A robot's welding wire runs up beside column and boom in a 10 mm conduit, which must be held clear of the steelwork at two places. At each, a 10 mm thick bracket arm ends in a flat top, and this part is welded on it; 200 are needed a year.

Take the point on the part's own centre line above the arm as datum. An eye for the conduit has its centre 194 mm behind it, at the same height. The eye is a bought end plug for a 20 x 2 mm tube and stands 34 mm out of it. A steel peg, 8 x 40 mm, crosses the part 266 mm in front and 145 mm below, in the same upright plane and 48° from level. The conduit may pull on the eye with 50 N. The front must have no open or sharp end.

The eye's plug settles the stock: steel tube, 20 x 2 mm, here in S235. Eye and peg lie in one upright plane, so a single bend joins them and the bender never has to turn the tube.

The straight run is 470 mm, from 160 mm behind the arm to 310 mm in front. There the tube turns back and down through 138° on a 45 mm centre-line radius, 2.25 times its diameter, so the front is a smooth round. A straight tail of 240 mm follows. The peg's hole is reamed square through it, 100 mm past the bend, since bending would spoil a hole made earlier and nearer. The tail's end takes a plain plug.

The pull on the eye bends the tube most at the arm: 50 N × 189 mm / 464 mm³ = 20 MPa. Someone leaning on it will do worse, but the tube is cheap to unscrew with its bracket and straighten.

The part in CadQuery (millimetres):

```python
"""Guide tube."""

import math

import cadquery as cq

SHEET = 2
RACK_DOWEL = (8, 40)
GUIDE_D = 20
GUIDE_RUN, GUIDE_BEND, GUIDE_R, GUIDE_TAIL = (160, -310), 138, 45, 240
GUIDE_TAIL_PEG = 100
GUIDE_TAIL_AT = (
    cq.Location((0, GUIDE_RUN[1], -GUIDE_R), (1, 0, 0), GUIDE_BEND) * cq.Location((0, 0, GUIDE_R))
)  # the tail runs along its -y


def bend_point(angle):
    """The point of the bend that lies the given angle past the run's end."""
    a = math.radians(90 + angle)
    return GUIDE_RUN[1] + GUIDE_R * math.cos(a), -GUIDE_R + GUIDE_R * math.sin(a)


path = (
    cq.Workplane("YZ")
    .moveTo(GUIDE_RUN[0], 0)
    .lineTo(GUIDE_RUN[1], 0)
    .threePointArc(bend_point(GUIDE_BEND / 2), bend_point(GUIDE_BEND))
    .polarLine(GUIDE_TAIL, 180 + GUIDE_BEND)
)
tube = (
    cq.Workplane("XZ", origin=(0, GUIDE_RUN[0], 0))
    .circle(GUIDE_D / 2)
    .circle(GUIDE_D / 2 - SHEET)
    .sweep(path)
)
peg_hole = (
    cq.Workplane(cq.Plane(GUIDE_TAIL_AT))
    .center(0, -GUIDE_TAIL_PEG)
    .circle(RACK_DOWEL[0] / 2)
    .extrude(GUIDE_D, both=True)
)

result = tube.cut(peg_hole)
```
